Design the post that winds the string in a guitar tuning machine. Heights are from the headstock's back face, positive to the front.
- A shoulder rests at height 0 on a wall 2.38 mm thick with a 4.98 mm bore, chamfered 0.2 mm at its front mouth. End play is 0.04 to 0.2 mm.
- Under the wall, a brass wheel 3.6 mm thick drives the post by its double-D hole, 5.0 mm round and 3.8 mm across flats. An M2.5 x 6 screw with a 0.5 mm washer must clamp the wheel to the post.
- The post goes in from the front through a 7.2 mm opening. A bushing for a 6 mm post steadies it at about 15 mm.
- The headstock is 13 to 16 mm thick. The string hole lies at least 5 mm above the thickest, and the top at most 16 mm above the thinnest.
- Strings reach 1.5 mm; the pull is 150 N at most.
- Sweaty hands; 600,000 a year.

The bushing fixes the diameter at 6 mm, so the post is turned from 6 mm bright bar in free-cutting steel, then nickel plated against sweat. Bending at the bushing is 150 N x 7.3 mm = 1.1 N m, which puts about 52 MPa on the 6 mm section.

The 2 mm string hole is at 22.3 mm, 6.3 mm above the thickest headstock, and is countersunk so that its edge does not cut the string. It sits in the middle of a waist that narrows to 4.8 mm and crowds the coils together. The domed top is at 27.5 mm.

Below the shoulder, a 4.93 mm journal runs down to 2.5 mm, where two flats 3.76 mm apart begin. The wheel seats on the step they leave, so the screw can be fully tight while the post still turns freely. The post ends 0.2 mm short of the wheel's far face, so the screw clamps the wheel. A tapered end helps it find the hole.

The part in FreeCAD (millimetres):

```python
"""String post."""

import FreeCAD as App
import Part
from FreeCAD import Vector
from math import radians, sqrt, tan

WHEEL_W = 3.6
PLAY = 0.07
ROOT_R = 0.2
WHEEL_SCREW = dict(d=2.5, pitch=0.45, tapped=6.6)
TAP_RUN_OUT, TAP_MOUTH, DRILL_POINT = 1.2, 0.1, 118
WORM_DROP = 4.3
POST_BORE = 5
WHEEL_TOP = WORM_DROP - WHEEL_W / 2
POST_D, WAIST_D, WAIST_FROM, WAIST_TO, HEAD_TO, POST_H, HEAD_R = 6, 4.8, 18.6, 25.9, 26.6, 27.5, 0.6
STRING_HOLE_D, STRING_HOLE_Z, STRING_SINK_D = 2, 22.3, 4.9
POST_FLATS, KEY_PLAY, KEY_LEAD_IN, CLAMP_GAP = 3.8, 0.04, 0.7, 0.2
POST_END = WHEEL_TOP + WHEEL_W - CLAMP_GAP  # short of the wheel's face, so that the screw clamps the wheel


def slope(angle, length):
    return length * tan(radians(angle))


def polyline(*points):
    return Part.makePolygon([Vector(x, 0, z) for x, z in points])


def arc(start, end, centre):
    """The shorter arc from start to end, all given as (x, z)."""
    start, end, centre = (Vector(x, 0, z) for x, z in (start, end, centre))
    radius = (start - centre).Length
    middle = (start - centre) + (end - centre)
    middle.normalize()
    return Part.Arc(start, centre + middle * radius, end).toShape()


def revolve(wire):
    return Part.Face(wire).revolve(Vector(0, 0, 0), Vector(0, 0, 1), 360)


def tapped_hole(d, pitch, tapped):
    """The screw's hole from z = 0 downward, with its drill's run-out and point."""
    r, core, drilled = d / 2, (d - pitch) / 2, tapped + TAP_RUN_OUT
    return revolve(
        polyline((0, 0), (0, -drilled - slope(90 - DRILL_POINT / 2, core)), (core, -drilled), (core, -tapped),
                 (r, -tapped), (r, -TAP_MOUTH), (r + TAP_MOUTH, 0), (0, 0))
    )


r, journal = POST_D / 2, (POST_BORE - PLAY) / 2

# Domed head: the dome's radius and centre, then the rounded rim's centre height and its end on the dome
dome_r = (r**2 + (POST_H - HEAD_TO) ** 2) / (2 * (POST_H - HEAD_TO))
dome_z = POST_H - dome_r
rim_z = dome_z + sqrt((dome_r - HEAD_R) ** 2 - (r - HEAD_R) ** 2)
rim_scale = dome_r / (dome_r - HEAD_R)
rim_end = (rim_scale * (r - HEAD_R), dome_z + rim_scale * (rim_z - dome_z))

waist = Part.Arc(
    Vector(r, 0, WAIST_FROM),
    Vector(WAIST_D / 2, 0, (WAIST_FROM + WAIST_TO) / 2),
    Vector(r, 0, WAIST_TO),
).toShape()

post = revolve(Part.Wire([
    polyline((0, -POST_END), (journal - KEY_LEAD_IN, -POST_END), (journal, KEY_LEAD_IN - POST_END),
             (journal, -ROOT_R)),
    arc((journal, -ROOT_R), (journal + ROOT_R, 0), (journal + ROOT_R, -ROOT_R)),
    polyline((journal + ROOT_R, 0), (r, 0), (r, WAIST_FROM)),
    waist,
    polyline((r, WAIST_TO), (r, rim_z)),
    arc((r, rim_z), rim_end, (r - HEAD_R, rim_z)),
    arc(rim_end, (0, POST_H), (0, dome_z)),
    polyline((0, POST_H), (0, -POST_END)),
]))

# String hole, countersunk at both ends
post = post.cut(Part.makeCylinder(STRING_HOLE_D / 2, POST_D, Vector(0, -r, STRING_HOLE_Z), Vector(0, 1, 0)))
sink_r = STRING_SINK_D / 2
for side in (-1, 1):
    sink = Part.makeCone(sink_r, 0, sink_r, Vector(0, side * r, STRING_HOLE_Z), Vector(0, -side, 0))
    post = post.cut(sink)

# Flats and thread for the wheel
flat_y = (POST_FLATS - KEY_PLAY + POST_D) / 2
for y in (-flat_y, flat_y):
    flat = Part.makeBox(POST_D, POST_D, POST_END - WHEEL_TOP, Vector(-POST_D / 2, y - POST_D / 2, -POST_END))
    post = post.cut(flat)
thread = tapped_hole(**WHEEL_SCREW)
thread = thread.rotated(Vector(0, 0, 0), Vector(1, 0, 0), 180).translated(Vector(0, 0, -POST_END))

result = post.cut(thread)
Part.show(result)
```
